Under a small rotary table, an adjusting nut on the spindle sets how much the table can lift. A second nut, the subject here, is jammed against it so that the setting stays.

Depths are from the lower face of the adjusting nut, about the spindle's axis.

- Spindle: M12 x 1 thread, reaching 4.5 mm down.
- Adjusting nut: 36 mm in diameter, with two 3 mm spanner holes on a 29.5 mm circle. A pin spanner must be able to hold it while this nut is tightened.
- Around both nuts: a recess 38 mm across, so no spanner can reach in from the side.
- The base lies 6 mm down while the table is level. The table tilts upright, which opens its underside to spanners.
- Load: up to 445 N along the spindle from a cut that lifts the table, plus the jamming force.
- It is undone only for service, perhaps once a year, in an oily place.
- Make 1,500 a year.

Both nuts have to be gripped at once, from below, inside a 38 mm recess. That decides the diameter. The adjusting nut's spanner holes begin 13.25 mm from the axis. At 25 mm across, this nut reaches only 12.5 mm and leaves them open.

It is driven the same way, by two 3 mm holes through its face. They lie 9.25 mm from the axis, which leaves 1.75 mm of steel both to the thread and to the rim. Flats or slots on the outside would need a socket, which would cover the adjusting nut's holes.

The nut is 3.5 mm thick, or three and a half turns of the 1 mm pitch. The spindle then passes right through it by 1 mm, and 1.5 mm stays free above the base.

It is turned, drilled and tapped from free-cutting bar, since the load is small and machining is most of the work. One rim edge has a 0.5 mm chamfer.

CAD program (FreeCAD, mm):

```python
"""Locknut. z = 0 is the face against the adjusting nut, and z counts down the spindle."""

import FreeCAD as App
import Part
from FreeCAD import Vector

EDGE = 0.5
SPINDLE_M = 12  # thread M12 x 1
LOCKNUT_T = 3.5
PIN_HOLE_D = 3
PIN_HOLE_IN = 3.25
LOCKNUT_D = 25  # leaves the adjusting nut's spanner holes open

d = LOCKNUT_D

nut = Part.makeCylinder(d / 2, LOCKNUT_T)
top_edge = [e for e in nut.Edges if abs(e.CenterOfMass.z - LOCKNUT_T) < 1e-4]
nut = nut.makeChamfer(EDGE, top_edge)

bore = Part.makeCylinder(SPINDLE_M / 2, LOCKNUT_T + 2, Vector(0, 0, -1))
pin_holes = [
    Part.makeCylinder(PIN_HOLE_D / 2, LOCKNUT_T + 2, Vector(x, 0, -1))
    for x in (d / 2 - PIN_HOLE_IN, PIN_HOLE_IN - d / 2)
]
nut = nut.cut([bore] + pin_holes)

result = nut
Part.show(result)
```
